At its left end a curved floor squeegee needs a cover that also keeps both blades on their seats; 3,000 a year. Measure x from the squeegee's middle, y rearward from the robot's datum, z from the floor. The metal body ends at x 318, and its top is at z 57. Its front seat has a radius of 1,100 with its crown at y 314, its rear seat 740 with its crown at y 354; both have these sizes at z 38 and lean one degree, so that the body widens downward. A rubber blade, 3 thick and 53 high, lies on each seat and runs on to x 349. The metal strips that clamp the blades stop at x 247. There is one M4 thread in the body's top, at (280, 288). The end brushes along walls and shelves, in water and detergent.

Past x 247 nothing holds the blades, and 71 mm of seat remain. So the cap is a saddle over the body's end, whose inner faces lie 3 mm outside the seats and touch the blades. It follows both curves and the one degree lean, which also lets it leave its mould.

Such a doubly curved, thin piece suits injection moulding. ABS takes knocks and detergent, and 2.5 mm of wall is enough for a cover that short.

The cap runs from x 250 to about x 335, past the body's end. It is open below, from z 22, and at both ends, so the blades pass out through it. The open ends lean 4 degrees, so that the mould's steel faces close on each other instead of rubbing.

One 4.5 mm hole in the top takes the M4 screw. The inside corners are rounded by a third of the wall.

The part in build123d (millimetres):

```python
"""Left cap."""

import math
from build123d import *

CLEAR = {3: 3.4, 4: 4.5, 5: 5.5, 6: 6.6, 8: 9}  # clearance holes, ISO 273 medium
EDGE_LEAN = 4  # the lean of notches and open ends, across which a mould shuts steel on steel
STEM_D = 22
FRONT_ARC, REAR_ARC = (314, 1100), (354, 740)  # (y at the middle, radius) of the blades' seats
BAR_TOP = 57
BLADE_T = 3
BAND_SCREW_Z = 38
CAP_SPAN, CAP_WALL, CAP_Z, CAP_SCREW_X = (250, 336), 2.5, 22, 280


def sin(a):
    return math.sin(math.radians(a))


def cos(a):
    return math.cos(math.radians(a))


def tan(a):
    return math.tan(math.radians(a))


def corners(points):
    """Each corner (x, y, radius) of a closed outline as place, way in, way out and radius."""
    spots = [Vector(*p[:2]) for p in points]
    for k, (p, here) in enumerate(zip(points, spots)):
        yield here, (here - spots[k - 1]).normalized(), (spots[(k + 1) % len(spots)] - here).normalized(), sum(p[2:])


def grown(points, by):
    """The outline moved outward."""
    hand = math.copysign(1, sum(a[0] * b[1] - a[1] * b[0] for a, b in zip(points, points[1:] + points[:1])))
    out = []
    for here, a, b, r in corners(points):
        mitre = Vector(a.Y + b.Y, -a.X - b.X) * (hand * by / (1 + a.dot(b)))
        out.append((here.X + mitre.X, here.Y + mitre.Y, max(r + by * hand * math.copysign(1, a.cross(b).Z), 0.5) if r else 0))
    return out


def strokes(points):
    """The lines and corner arcs of an outline, in order."""
    turns, edges = [], []
    for here, a, b, r in corners(points):
        half = a.get_angle(b) / 2
        turns.append((here - a * r * tan(half), here + (b - a).normalized() * (r / cos(half) - r) if r else None, here + b * r * tan(half)))
    for (start, crown, end), (ahead, _, _) in zip(turns, turns[1:] + turns[:1]):
        if crown is not None:
            edges.append(Edge.make_three_point_arc(start, crown, end))
        if (ahead - end).length > 1e-4:
            edges.append(Edge.make_line(end, ahead))
    return edges


def outline(points):
    return Face(Wire(strokes(points)))


def prism(plane, points, start, end, draft=0):
    """The outline drawn along the plane's normal. With draft it is true to size in the plane and widens along the normal."""
    if not draft:
        return Solid.extrude(plane.offset(start) * outline(points), plane.z_dir * (end - start))
    return Solid.make_loft([plane.offset(h) * Wire(strokes(grown(points, h * tan(draft)))) for h in (start, end)], ruled=True)


def shell(form, wall, trim):
    """A moulding of even wall: its form, less the form inset by the wall, within its trim."""
    with BuildPart() as part:
        add(form(0), clean=False)
        add(form(wall), mode=Mode.SUBTRACT, clean=False)
        add(trim, mode=Mode.INTERSECT, clean=False)
    return part.part


def creases(solid, hollow=True):
    """The edges at which its faces meet at more than 30 degrees, in a hollow or on a ridge."""
    sides = {}
    for face in solid.faces():
        for edge in face.edges():
            sides.setdefault(edge, []).append((face.normal_at(edge @ 0.5), edge % 0.5))
    return ShapeList(edge for edge, ((normal, way), *others) in sides.items() if any(normal.cross(other).dot(way) * (-1 if hollow else 1) > sin(30) for other, _ in others))


def coved(moulding, wall):
    """Its inside corners rounded with a third of the wall; more would sink the outside. The floors of screw wells stay flat, for the heads."""
    is_seat = lambda edge: edge.geom_type == GeomType.CIRCLE and edge.is_closed and edge.radius < STEM_D
    return moulding.fillet(wall / 3, [edge for edge in creases(moulding) if not is_seat(edge)])


def arc_y(arc, x, out=0):
    """The y of a blade's seat at x, or of the arc so far behind it."""
    y, r = arc
    return y - r + math.sqrt((r + out) ** 2 - x * x)


def bar_middle(x):
    return (arc_y(FRONT_ARC, x) + arc_y(REAR_ARC, x)) / 2


def crescent(x0, x1, out, z):
    """The outline between the two seats from x0 to x1, so much outside them."""
    front, rear = ([Vector(x, arc_y(arc, x, way * out), z) for x in (x0, (x0 + x1) / 2, x1)] for arc, way in ((FRONT_ARC, -1), (REAR_ARC, 1)))
    return Wire([Edge.make_three_point_arc(*front), Edge.make_line(front[2], rear[2]), Edge.make_three_point_arc(*rear[::-1]), Edge.make_line(rear[0], front[0])])


def crescent_block(x0, x1, out, low, high, ends=1):
    """Its sides have one degree of draft, and are true to size at z 38, the height of the screws in the blades' metal strips."""
    lean = lambda z: (BAND_SCREW_Z - z) * tan(1)
    return Solid.make_loft([crescent(x0 - ends * lean(z), x1 + ends * lean(z), out + lean(z), z) for z in (low, high)], ruled=True)


def end_cap_form(inset):
    return crescent_block(CAP_SPAN[0] - 5 - inset, CAP_SPAN[1] + 5 + inset, BLADE_T + CAP_WALL - inset, CAP_Z - 5 - inset, BAR_TOP + CAP_WALL - inset, 0)


def end_cap_trim():
    return prism(Plane.XY.offset(CAP_Z + 15), [(CAP_SPAN[0], 200), (CAP_SPAN[1] - 10, 240), (CAP_SPAN[1] + 12, 310), (CAP_SPAN[0], 400)], -15, 35, -EDGE_LEAN)


with BuildPart() as part:
    add(coved(shell(end_cap_form, CAP_WALL, end_cap_trim()), CAP_WALL))
    with Locations((CAP_SCREW_X, bar_middle(CAP_SCREW_X), BAR_TOP)):
        Hole(CLEAR[4] / 2, 4)

result = part.part
```
